An ornamental counter bell needs a stand that joins its pedestal to its gong and carries the striking works. Heights are from the counter, on one vertical axis. The pedestal's top is at 27 mm, 10.8 mm across, tapped M5 × 0.8 from 2 to 10 mm down. The gong's flat crown, 1.8 mm thick with a 6.2 mm hole, rests at 90.2 mm under a nut tapped M6 × 0.75, 7.9 mm deep. A 2 mm rod slides 6 mm on the axis and sways slightly; the flat of its foot, 3 to 5.5 mm off the axis, must stop at 83.25 mm. On the other side, 2.5 mm off the axis at 77 mm, a 2.5 × 18 mm dowel carries a clapper with a 6.8 mm hub, 35 mm long and 14.2 mm across its bob, which swings out square to the dowel. Stray hands press 10 N down, 35.5 mm off the axis. Scroll ornament, repolishable; 3,000 a year.

The clapper hangs where a post would stand, so the yoke is open: two legs, 4.5 mm thick, run from a bridge down into C-scrolls and leafy branches. Investment casting in brass CC754S gives this relief in one piece. The die splits in the plane of the scrolls, and the carved flanks swell toward that plane so that they release.

Bosses 7.2 mm apart leave the hub 0.4 mm of side play. One pin hole is 2.48 mm and grips the dowel; the other is 2.52 mm and lets it slip through.

The gong sits on a 10 mm seat. The stud above is 7.5 mm high, and its 1.2 mm run-out stays inside the gong's thickness, so the nut clamps the gong first. Its 2.6 mm bore lets the rod sway. A lug 4 mm wide reaches down to 83.25 mm as the stop.

At the 6.4 mm neck, 10 N at 35.5 mm gives about 14 MPa in bending.

CAD program (CadQuery, mm):

```python
"""Yoke."""

import math
import cadquery as cq

FLOW = "tangent"
BASE_H = 27
FOOT_THREAD = 5
FOOT_STUD = 9
GONG_H = 27
GONG_Z = 65
GONG_WALL = 1.8
SEAT_Z = GONG_Z + GONG_H - GONG_WALL
SEAT_D, SEAT_H = 10, 4.2
TOP_THREAD = 6
TOP_STUD = 7.5
STUD_BORE = 2.6
STUD_CHAMFER = 0.6
BRIDGE_Z = SEAT_Z - SEAT_H
LEG_IN, LEG_OUT, LEG_T, LEG_EDGE, LEG_FOOT = 5, 8.5, 4.5, 0.6, 63.5
LEG_INSIDE = [(0, BRIDGE_Z + 0.1), (2, BRIDGE_Z + 0.1), (LEG_IN, BRIDGE_Z - 2.9, FLOW), (LEG_IN, 75), (6.6, 69, FLOW), (8.3, LEG_FOOT, FLOW)]
LEG_OUTSIDE = [(0, SEAT_Z - 0.7), (4, SEAT_Z - 0.7), (LEG_OUT, SEAT_Z - 5.2, FLOW), (LEG_OUT, 75), (10.3, 69, FLOW), (12.3, LEG_FOOT, FLOW)]
PIVOT_Y, PIVOT_Z = -2.5, 77
PIN_TIGHT = 2.48
PIN_SLIP = 2.52
PIN_LEAD = 2.9
PAD_IN, PAD_OUT, PAD_D = 3.6, 9, 6.4  # bosses for the pin
STOP_W = 4  # lug under the bridge: the flat of the rod's eye rests against it
COLLAR = [(5.6, BASE_H), (6.3, 28.3, -1.5), (4.5, 31.1, FLOW), (4.3, 31.6), (3.2, 34.2, 4), (3.3, 35.4, -0.8), (2.9, 35.9), (0, 38, -3.5)]
BRANCH_T, SCROLL_T = 5, 6.4
BRANCH = [[(0, 41.7, 0, 40.2), (2.9, 42.5, 3.6, 41.1), (4.4, 44.4, 5.7, 43.5), (4.8, 46.8, 6.6, 45.9)],
          [(4.8, 46.8, 6.6, 45.9), (8, 47.9, 9, 46.5), (11, 49.5, 12, 48), (14.5, 49.5, 14, 48.5)],
          [(14.5, 49.5, 14, 48.5), (15, 45, 14, 46.3)],
          [(15, 45, 14, 46.3), (12.7, 44.4, 11.5, 45.5), (11, 42.7, 9.3, 43.5), (9.2, 40, 7.4, 40.8), (6.7, 37.2, 5.3, 38.1), (4.1, 35.3, 3, 36.4), (0, 33, 0, 35.4)],
          [(0, 33, 0, 35.4), (0, 41.7, 0, 40.2)]]
SCROLL = [[(9.6, 56.4, 8.6, 58.8), (7.2, 55.6, 7.6, 56.9), (4.8, 56.5, 5.8, 57), (4, 58.6, 5.2, 58.6), (5.4, 61, 6.2, 60.2), (8.8, 61.7, 8.8, 60.8),
           (12.7, 60.3, 12.4, 59.7), (15.1, 57.4, 14.6, 57.2), (15.8, 54, 15.3, 54), (15.4, 50.3, 14.7, 50.6), (13.6, 46.4, 13.3, 47.6)],
          [(13.6, 46.4, 13.3, 47.6), (7, 46, 11.6, 47.9)],
          [(7, 46, 11.6, 47.9), (8.5, 48.6, 12.3, 49.4), (10.3, 50.6, 12.9, 51.3), (11, 53.6, 13, 54), (10.6, 55.4, 11.8, 57.1), (9.6, 56.4, 8.6, 58.8)]]
RIB_R, RIB_COUNT, RIB_ARC, RIB_CENTRE, RIB_FROM, RIB_SPAN = 2.5, 8, 13.4, (1.3, 53.2), -22, 56
KNOB_X, KNOB_Z, KNOB_D, KNOB_T = 14.7, 45.9, 3.6, 5.6
BUD = ((11.2, 63.2, 3.1), (9.1, 63.2, 2.8))
LEAVES = [((12.1, 46.8, 1.25), (9.4, 44.6, 0.7)), ((7.9, 44.3, 1.2), (6.8, 42, 0.7)), ((5.3, 40.3, 1), (4.9, 38.3, 0.7)),
          ((4.7, 38, 0.9), (3, 36.7, 0.7)), ((1.25, 38.7, 1.4), (1, 37.4, 0.8))]
LEAF_Y = 2
STROKE = 6
BAR_D = 2.5
BAR_RISE = STROKE / 2
ROD_D = 2
BEND_R = 3
EYE_Z = PIVOT_Z + BAR_RISE + BAR_D / 2 + ROD_D / 2


def section(rows, plane="XZ"):
    """The closed outline of lines and arcs through rows; a straight line closes it."""
    outline = cq.Workplane(plane).moveTo(*rows[0])
    for r, z, *arc in rows[1:]:
        if not arc:
            outline = outline.lineTo(r, z)
        elif arc[0] == FLOW:
            outline = outline.tangentArcPoint((r, z), relative=False)
        else:
            outline = outline.radiusArc((r, z), arc[0])
    return outline.close()


def turned(rows, plane="XZ"):
    """The outline through rows, revolved about the plane's upright axis."""
    return section(rows, plane).revolve(360, (0, 0, 0), (0, 1, 0))


def carving(sides, thickness):
    """A member with flat faces and flanks that swell out to the parting plane."""
    wires = []
    for y, column in ((-thickness / 2, 2), (0, 0), (thickness / 2, 2)):
        outline = cq.Workplane("XZ").workplane(offset=y)
        for side in sides:
            outline = outline.spline([row[column:column + 2] for row in side])
        wires.append(outline.wire().val())
    return cq.Workplane(obj=cq.Solid.makeLoft(wires))


def leaf(head, tail, y):
    """A drop that tapers from a round head to a round tail."""
    (x, z, big), small = head, tail[2]
    dx, dz = tail[0] - x, tail[1] - z
    length = math.hypot(dx, dz)
    slope = math.asin((big - small) / length)
    plane = cq.Plane(origin=(x, y, z), xDir=(0, -1, 0), normal=(-dz, 0, dx))
    return turned([(0, -big), (big * math.cos(slope), big * math.sin(slope), -big),
                   (small * math.cos(slope), length + small * math.sin(slope)),
                   (0, length + small, FLOW)], plane)


def stud(d, shoulder, tip):
    """The outline of a threaded stud from its tip's centre to its shoulder."""
    lead = STUD_CHAMFER if shoulder > tip else -STUD_CHAMFER
    return [(0, tip), (d / 2 - STUD_CHAMFER, tip), (d / 2, tip + lead), (d / 2, shoulder)]


def make_scrollwork():
    """The yoke between its collar and its seat."""
    # Leg and half of the bridge, with the boss for the pin
    side = (
        section([*LEG_OUTSIDE, (0, LEG_FOOT)]).extrude(LEG_T)
        .cut(section([*LEG_INSIDE, (0, LEG_FOOT)]).extrude(LEG_T))
        .translate((0, LEG_T / 2, 0))
    )
    side = (
        side.faces("|Y").edges()
        .filter(lambda edge: edge.Center().x > 0.5 and edge.Center().z > LEG_FOOT + 1)
        .fillet(LEG_EDGE)
    )
    side = side.union(
        cq.Workplane("YZ", origin=(PAD_IN, PIVOT_Y / 2, PIVOT_Z))
        .slot2D(abs(PIVOT_Y) + PAD_D, PAD_D)
        .extrude(PAD_OUT - PAD_IN)
    )
    # Bud, C-scroll with its ribbed back, and the branch with its knob and leaves
    side = side.union(leaf(*BUD, 0))
    side = side.union(carving(SCROLL, SCROLL_T))
    side = side.union(carving(BRANCH, BRANCH_T))
    rib = cq.Workplane("XY").sphere(RIB_R).rotate((0, 0, 0), (0, 0, 1), 180).val()
    side = side.union(
        cq.Workplane("XZ")
        .center(*RIB_CENTRE)
        .polarArray(RIB_ARC, RIB_FROM, RIB_SPAN, RIB_COUNT)
        .eachpoint(lambda loc: rib.moved(loc), True)
    )
    flat = (KNOB_T - KNOB_D) / 2
    side = side.union(
        turned([(0, -KNOB_T / 2), (-KNOB_D / 2, -flat, KNOB_D / 2), (-KNOB_D / 2, flat), (0, KNOB_T / 2, KNOB_D / 2)],
               cq.Plane.named("XY", (KNOB_X, 0, KNOB_Z)))
    )
    for head, tail in LEAVES:
        drop = leaf(head, tail, LEAF_Y)
        side = side.union(drop).union(drop.mirror("XZ"))
    side = side.cut(cq.Workplane("YZ").rect(200, 200).extrude(-20))
    return side.union(side.mirror("YZ"))


def make_stop():
    """The lug under the yoke's seat."""
    height = EYE_Z + ROD_D / 2 - BRIDGE_Z
    return (
        cq.Workplane("XY", origin=(0, 0, BRIDGE_Z))
        .circle(SEAT_D / 2)
        .extrude(height)
        .intersect(
            cq.Workplane("XY", origin=(0, BEND_R, BRIDGE_Z))
            .rect(STOP_W, SEAT_D, centered=(True, False))
            .extrude(height)
        )
    )


yoke = make_scrollwork().union(make_stop())
# Collar with the stud for the base
yoke = yoke.union(turned([*stud(FOOT_THREAD, BASE_H, BASE_H - FOOT_STUD), *COLLAR]))
# Seat for the gong, hollow stud for the guide nut, and the holes for the pin
yoke = yoke.union(turned([*stud(TOP_THREAD, SEAT_Z, SEAT_Z + TOP_STUD), (SEAT_D / 2, SEAT_Z), (SEAT_D / 2, BRIDGE_Z), (0, BRIDGE_Z)]))
yoke = yoke.copyWorkplane(cq.Workplane("XY", origin=(0, 0, SEAT_Z + TOP_STUD))).hole(STUD_BORE, TOP_STUD + SEAT_H)
pivot = cq.Workplane("YZ", origin=(PAD_OUT, PIVOT_Y, PIVOT_Z))
yoke = yoke.copyWorkplane(pivot).hole(PIN_TIGHT)
yoke = yoke.copyWorkplane(pivot).cskHole(PIN_SLIP, PIN_LEAD, 90, PAD_OUT)

result = yoke
```
